A robot's forearm starts here: the part takes the elbow joint's output, turns through a right angle and carries the forearm tube.

- Datum: the joint's axis and its seam plane.
- Joint housing: 88 mm across at its edge, 0.5 mm above the seam. The part turns under it.
- Joint flange: 79.96 mm across, reaching 12 mm below the seam. It has two 4 mm dowels at that depth, 4 mm proud, on 73 mm at ±70°, and six M4 radial threads 7 mm below the seam at 50°, 90°, 130°, 230°, 270° and 310°. Angles from the forearm's direction.
- Forearm tube: its axis is square to the joint's, 50 mm below the seam, and its end is 58 mm from the joint's axis. It is 74 mm outside, with a seat of 66 mm bore, 23 mm deep. Six M4 screws come through it from outside, 13 mm from its end, every 60°, the first 30° from the joint axis's direction.
- Wires with small plugs pass through: keep a 40 mm passage.
- Peak torque about the joint: 82 N m.
- Dust, spatter, splashes.
- 300 a year.

A hollow bend that narrows from 88 to 74 mm can't be bored from solid, so it is cast round a core. Sand casting in A356 suits 300 a year.

The bend follows a quarter turn of 50 mm radius, and its outside runs flush into the joint and the tube. Its wall is 4 mm. At the narrow end 82 N m makes only about 6 MPa, so what can be cast soundly decides the wall, not strength.

Two places are machined. The joint's end is an 80 mm socket, 12 mm deep, with ledges for the dowels and six countersunk holes for the radial screws. The core leaves 2.5 mm of stock on the socket's wall for this. The socket is straight and the bend is not, so once bored the wall is only 3.1 mm at the socket's foot, on the side away from the forearm. 82 N m makes under 3 MPa of shear there.

The forearm's end is a spigot, 65.94 mm across and 20 mm long, that slides into the tube. I thicken its wall to 7 mm, since the M4 screws thread straight into it. The 52 mm bore that remains still passes the plugs.

The part in build123d (millimetres):

```python
"""Elbow."""

import math
from dataclasses import dataclass, replace
from build123d import *

CUT = Mode.SUBTRACT
PITCH = {2: 0.4, 2.5: 0.45, 3: 0.5, 4: 0.7, 5: 0.8, 6: 1, 8: 1.25, 10: 1.5, 12: 1.75, 16: 1.5, 20: 1.5}
CLEAR = {2: 2.2, 2.5: 2.9, 3: 3.4, 4: 4.5, 5: 5.5, 6: 6.6, 8: 9, 10: 11, 12: 13}
POINT = 140


def polar(radius, angle):
    return (radius * math.cos(math.radians(angle)), radius * math.sin(math.radians(angle)))


def both(v):
    return (-v, v)


def facing(point, way):
    """A place at point whose z runs along way."""
    return Plane(point, x_dir=(0, 1, 0) if abs(way[0]) > 0.999 else (1, 0, 0) if way[0] == 0 else (0, 0, 1), z_dir=way).location


@dataclass
class Holes:
    """Like holes: their mouths, the way out of the metal, diameter and depth at full diameter."""
    mouths: list
    out: tuple
    d: float
    depth: float
    through: bool = False
    tap: float = 0  # length of thread
    ream: bool = False
    counterbore: tuple = None  # diameter, depth
    countersink: float = 0
    point: float = POINT
    fine: float = 0  # pitch, where it isn't the usual one

    @property
    def pitch(self):
        return self.fine or PITCH[self.d]

    @property
    def drill(self):
        return self.d - self.pitch if self.tap else self.d

    def seats(self, above=0):
        """Where a screw's head bears: in the counterbore, or so far above the mouth."""
        return [facing(m, self.out) * Pos(0, 0, above - (self.counterbore[1] if self.counterbore else 0)) for m in self.mouths]

    def threads(self):
        return [{"male": False, "d": self.d, "pitch": PITCH[self.d], "from": list(m), "to": list(Vector(m) - Vector(self.out) * self.tap)} for m in self.mouths]


def from_top(z, spots, d, depth, **kind):
    return Holes([(x, y, z) for x, y in spots], (0, 0, 1), d, depth, **kind)


def drill(*patterns):
    """Cuts hole patterns into the piece that is being built."""
    for h in patterns:
        r = h.drill / 2
        side = [(h.d / 2, 0)]
        if h.counterbore:
            side = [(h.counterbore[0] / 2, 0), (h.counterbore[0] / 2, -h.counterbore[1]), (h.d / 2, -h.counterbore[1])]
        if h.countersink:
            side = [(h.countersink / 2 + 0.5, 0.5), (h.d / 2, (h.d - h.countersink) / 2)]
        if h.through:
            side += [(h.d / 2, -h.depth), (0, -h.depth)]
        else:
            side += [(h.d / 2, -h.tap), (r, -h.tap)] * bool(h.tap) + [(r, -h.depth), (0, -h.depth - r / math.tan(math.radians(h.point / 2)))]
        tool = Solid.revolve(Face(Wire.make_polygon([(x, 0, z) for x, z in [(0, side[0][1]), *side]])), 360, Axis.Z)
        add([tool.moved(facing(m, h.out)) for m in h.mouths], mode=CUT)


def broken(profile):
    """(radius, z) corners of a turned profile that is given as (diameter, z) or (diameter, z, chamfer)."""
    points, out = [Vector(p[0] / 2, p[1]) for p in profile], []
    for k, p in enumerate(profile):
        here = points[k]
        near = (points[k - 1], points[(k + 1) % len(points)])
        out += [here + (n - here).normalized() * p[2] for n in near] if len(p) > 2 else [here]
    return [(p.X, p.Y) for p in out]


def section(profile):
    """The half section of a turned piece, to be revolved about Z."""
    return Face(Wire.make_polygon([(r, 0, z) for r, z in broken(profile)]))


SUNK_HEAD = 8.96  # ISO 10642 M4


@dataclass
class JointSize:
    name: str
    d: float  # housing
    length: float  # seam to cap face
    rise: float  # seam to the branch's axis
    reach: float  # axis to the branch's face
    room: float  # cored room in the branch
    cable_hole: float
    roller: tuple  # crossed roller bearing: bore, rollers' circle, outside
    hub_pcd: float
    hub_m: float
    hub_screw: tuple  # length, and its head's seat below the seam
    bolts: int  # in the hub, and in the flexspline's boss
    dowel: tuple  # diameter, length
    case_bolts: int
    tube: tuple  # output tube: bore, outside
    gear: int  # strain wave size
    cup: tuple  # flexspline: boss diameter, boss height, bolt circle, free length
    spline: tuple  # circular spline: outside, width, bolt circle, screws
    spigot: tuple  # of the circular spline: diameter, length
    ball: tuple  # rotor bearings: bore, outside, width
    tail: tuple  # encoder bearing, on the output tube's end: bore, outside, width
    motor: tuple  # stator outside, stator bore, rotor bore, stack, end winding
    brake: tuple  # outside, length

    def __post_init__(self):
        self.bore = self.d - 2 * WALL
        self.branch_d = self.d - 2 * SEAM_EDGE
        self.boss_d = self.roller[0] + 8  # bears on the inner ring
        self.sleeve_d = self.boss_d + 2  # the oil seal runs on this
        self.seal_d = self.sleeve_d + 10
        self.flex_bore = self.tail[0] + self.tail[0] / 5
        self.teeth_d = self.gear * 2.54
        self.cup_d = self.motor[0] + 5
        self.cup_pcd = max(self.cup_d + 5.5, self.spline[0] + 4.5)
        self.register_d = self.cup_pcd - 5.5
        self.shield_d = self.bore - 2
        self.cam_bore = self.ball[0] - 1
        self.stub_d = self.ball[0] - 1.2  # the rotor shaft's end, for the encoder hub
        self.z_rim = self.length - CAP_T
        self.z_spline = Z_HUB + self.cup[3]
        self.z_gear = self.z_spline + self.spline[1]
        self.z_front = self.z_gear + 1.5
        self.z_flange = self.z_gear + 2
        self.z_register = self.z_flange + REGISTER
        self.z_stack = self.z_register + 0.5 + self.motor[4]
        self.z_stack_end = self.z_stack + self.motor[3]
        self.z_wound = self.z_stack_end + self.motor[4]
        self.z_rear = self.z_wound - 1
        self.z_spring = self.z_rear + self.ball[2]
        self.z_back = self.z_spring + SPRING_H + 1
        self.z_stub = self.z_back + BRAKE_HUB + BRAKE_FLOAT
        self.z_brake = self.z_back + self.brake[1]
        self.z_tail = self.z_brake + RING_TOP - MOTOR_RING[2] - 0.5 - self.tail[2]
        self.z_board = self.z_brake + READER_H
        self.branch = Pos(self.reach, 0, self.rise) * Rot(0, 90, 0)  # the branch's face


WALL = 4
SEAM_EDGE = 1
CAP_T = 3.5
Z_HUB = 19
CORE_STOCK = 2.5
GLUE = 0.06
DOWEL_FIT = 0.03
BRAKE_HUB = 3.5
BRAKE_FLOAT = 0.1
DOWEL_IN_FLOOR = 4
SPRING_H = 1.5
REGISTER = 3
RING_TOP = 4.5
READER_H = 10.3
MOTOR_RING = (25, 31, 2)
TUBE_WALL = 4
TUBE_SCREWS = 6
SOCKET_DEPTH = 12
SOCKET_LEDGE = 7
SOCKET_SCREW_Z = -7
SOCKET_SINK = 0.5
SOCKET_ANGLES, SOCKET_DOWEL_ANGLE = [side + a for side in (90, 270) for a in (-40, 0, 40)], 70
LARGE = JointSize("Large", d=90, length=120, rise=65, reach=50, room=80, cable_hole=18, roller=(40, 52, 65), hub_pcd=31, hub_m=4, hub_screw=(16, 4), bolts=8, dowel=(4, 10), case_bolts=12, tube=(13, 16), gear=20,
                  cup=(32, 4, 24, 21), spline=(70, 7.5, 62, 12), spigot=(54, 3), ball=(20, 32, 7), tail=(15, 21, 4), motor=(60, 43, 33, 16, 4.5), brake=(50, 11))
SMALL = JointSize("Small", d=76, length=104, rise=59, reach=43, room=66, cable_hole=14, roller=(30, 42, 55), hub_pcd=22, hub_m=3, hub_screw=(12, 2), bolts=6, dowel=(3, 8), case_bolts=8, tube=(8, 11), gear=14,
                  cup=(23, 3, 17, 17.5), spline=(50, 6, 44, 6), spigot=(38, 2), ball=(15, 24, 5), tail=(10, 15, 4), motor=(50, 35, 26, 8, 4), brake=(44, 10))


def placed(place, patterns):
    return [replace(h, mouths=[(place * Pos(m)).position for m in h.mouths], out=[round(v, 9) for v in (place * Pos(h.out)).position - place.position]) for h in patterns]


def plug_d(s):
    return s.branch_d - 2 * TUBE_WALL


def radial_holes(d, z, size, depth, angles=range(30, 360, 360 // TUBE_SCREWS), **kind):
    return [Holes([(*polar(d / 2, a), z)], (*polar(1, a), 0), size, depth, **kind) for a in angles]


def ledge_d(s):
    return plug_d(s) - 2 * SOCKET_LEDGE


def socket_dowel_spots(s):
    return [polar((plug_d(s) - SOCKET_LEDGE) / 2, a) for a in both(SOCKET_DOWEL_ANGLE)]


def socket_holes(s):
    """The dowels' holes, then each screw's."""
    return [from_top(-SOCKET_DEPTH, socket_dowel_spots(s), s.dowel[0] + DOWEL_FIT, DOWEL_IN_FLOOR + 0.7, ream=True),
            *radial_holes(s.branch_d, SOCKET_SCREW_Z, CLEAR[4], TUBE_WALL + 0.5, SOCKET_ANGLES, through=True, countersink=round(SUNK_HEAD + 2 * SOCKET_SINK, 2))]


def socket(s, place):
    """Bores the socket for a joint's flange into a casting, with its holes."""
    d = plug_d(s)
    add(place * Solid.revolve(section([(0, -SOCKET_DEPTH), (d, -SOCKET_DEPTH), (d, -0.3), (d + 1.6, 0.5), (0, 0.5)]), 360, Axis.Z), mode=CUT)
    drill(*placed(place, socket_holes(s)))


TUBE_SCREW_Z = 13
ELBOW_END = 58  # the joint's axis to the forearm tube's end
ELBOW_BORE, ELBOW_SPIGOT, ELBOW_WALL, ELBOW_LEDGE = 52, 20, 4, 26
ELBOW_TUBE = Pos(ELBOW_END, 0, -LARGE.reach) * Rot(0, 90, 0)
ELBOW_THREADS = [Holes([tuple((ELBOW_TUBE * Pos(h.mouths[0])).position)], (0, h.out[1], -h.out[0]), 4, 9, through=True, tap=9) for h in radial_holes(plug_d(SMALL), TUBE_SCREW_Z, 4, 9)]


def elbow_sweep(d0, d1, start=0):
    """A loft of circles round the quarter turn, from diameter d0 to d1."""
    rims = []
    for k in range(7):
        angle, ease = start + (90 - start) * k / 6, (1 - math.cos(math.pi * k / 6)) / 2
        c, s = polar(1, angle)
        rims.append(Wire.make_circle((d0 + (d1 - d0) * ease) / 2, Plane((LARGE.reach * (1 - c), 0, -LARGE.reach * s), x_dir=(0, 1, 0), z_dir=(s, 0, -c))))
    return Solid.make_loft(rims)


def elbow_skin():
    with BuildPart() as skin:
        add(elbow_sweep(LARGE.branch_d, SMALL.branch_d))
        extrude(skin.faces().filter_by(Plane.YZ)[0], ELBOW_END - LARGE.reach, dir=(1, 0, 0))
    return skin.part


def elbow_room(past=0):
    wide, start, cored, floor = SMALL.branch_d - 2 * ELBOW_WALL, LARGE.reach - ELBOW_END, plug_d(LARGE) - 2 * CORE_STOCK, -SOCKET_DEPTH
    spun = lambda profile: Solid.revolve(section(profile).rotate(Axis.Z, 180), 360, Axis.Z)
    ledges = spun([(ledge_d(LARGE), floor + 2), (LARGE.d, floor + 4), (LARGE.d, floor - 13), (ledge_d(LARGE), floor - 6)]) & Solid.make_box(ELBOW_LEDGE, 100, 50, Plane((-ELBOW_LEDGE / 4, -50, -50)))
    with BuildPart() as room:
        add(elbow_sweep(LARGE.branch_d - 2 * ELBOW_WALL, wide))
        add(ELBOW_TUBE * Solid.revolve(section([(0, start), (wide, start), (ELBOW_BORE, -2), (ELBOW_BORE, ELBOW_SPIGOT + past), (0, ELBOW_SPIGOT + past)]).rotate(Axis.Z, 90), 360, Axis.Z))
        add(spun([(0, 5), (120, 5), (120, floor - 4), (cored, floor - 2), (cored, -2), (0, -2)]), mode=CUT)  # stock in the socket
        add(spun([(0, -2), (cored, -2), (cored, past), (0, past + 3)]))
        add(ledges, mode=CUT)
    return room.part


skin, room = elbow_skin(), elbow_room(1)
spigot = plug_d(SMALL) - GLUE
with BuildPart() as elbow:
    add(skin)
    add(ELBOW_TUBE * Solid.revolve(section([(0, 0), (spigot, 0), (spigot, ELBOW_SPIGOT, 0.5), (0, ELBOW_SPIGOT)]), 360, Axis.Z))
    add(room, mode=CUT)
    socket(LARGE, Location())
    drill(*ELBOW_THREADS)

result = elbow.part
```
